The operator of a machine vise pulls on this bar to turn the screw.

- Datum: the hinge pin's axis, which crosses the screw's axis at a right angle.
- Hinge: a fork 28 mm wide with its floor 21 mm from the pin's axis. The pin is 10 mm and tight in the fork. The bar must swing by hand through half a circle, from one side of the screw to the other.
- The screw needs 75 N m from a 300 N two-handed pull along the pin's direction. For strength, take 330 N.
- Room: 300 mm from the pin.
- The hand must not slip off the end; gloves, oil and coolant.
- It gets dropped.
- 1,500 a year.

75 N m from 300 N asks for 250 mm of lever. The bar has 260 mm from the pin to the middle of its ball, so 300 N gives 78 N m, but only with both hands on the ball, one over the other. Side by side behind the ball, at about 90 mm a hand, they pull 148 mm from the pin and give 44 N m, which is too little. A bar for that grip would reach 384 mm from the pin, and there is room for 300 mm. The vise's instructions must therefore show both hands on the ball.

The pull bends the bar most beside the eye. There it is 27 mm thick, and 330 N × 228 mm gives 39 MPa. From there it tapers to 20 mm at the ball, which saves weight where bending is small. The 44 mm ball stops a hand on the bar, and the fingers of a hand on the ball close behind it.

Eye, taper and ball in one piece suit a sand casting, parted along the bar's middle so that no core is needed. Ductile iron stands being dropped.

Only the eye is machined. Its faces are milled to 27.6 mm, which leaves 0.4 mm in the fork. They press on the cheeks and carry the torque, since the pull acts along the pin. The eye's end has a 17 mm radius, 4 mm clear of the fork's floor. The hole is 10.2 mm, free on the pin.

The model, in CadQuery:

```python
"""Handle bar."""

import cadquery as cq

DRAFT = 1.5
CAST_R = 3
FORK_W = 28
EYE_R, EYE_L, EYE_PLAY, EYE_HOLE = 17, 32, 0.4, 10.2
BAR_L, BAR_ROOT_D, BAR_TIP_D, KNOB_D = 260, 27, 20, 44


def bar_casting():
    """The bar runs along X; the pin's axis is Z."""
    bar = (
        cq.Workplane("XY")
        .polyline([(EYE_L - 2, 0), (BAR_L, 0), (BAR_L, BAR_TIP_D / 2), (EYE_L - 2, BAR_ROOT_D / 2)])
        .close()
        .revolve(360, (0, 0, 0), (1, 0, 0))
        .union(cq.Workplane("XY", origin=(BAR_L, 0, 0)).sphere(KNOB_D / 2))
    )
    # the neck, where the bar runs into the knob
    bar = bar.edges(
        cq.selectors.BoxSelector((BAR_L - KNOB_D / 2, -KNOB_D, -KNOB_D), (BAR_L, KNOB_D, KNOB_D))
    ).fillet(CAST_R + 2)
    eye = (
        cq.Workplane("XY")
        .moveTo(0, -EYE_R)
        .lineTo(EYE_L - CAST_R, -EYE_R)
        .tangentArcPoint((EYE_L, -EYE_R + CAST_R), relative=False)
        .lineTo(EYE_L, EYE_R - CAST_R)
        .tangentArcPoint((EYE_L - CAST_R, EYE_R), relative=False)
        .lineTo(0, EYE_R)
        .threePointArc((-EYE_R, 0), (0, -EYE_R))
        .close()
        .extrude((FORK_W - EYE_PLAY) / 2, both=True, taper=DRAFT)
    )
    return bar.union(eye)


pin_hole = cq.Workplane("XY").circle(EYE_HOLE / 2).extrude(FORK_W, both=True)

result = bar_casting().cut(pin_hole)
```
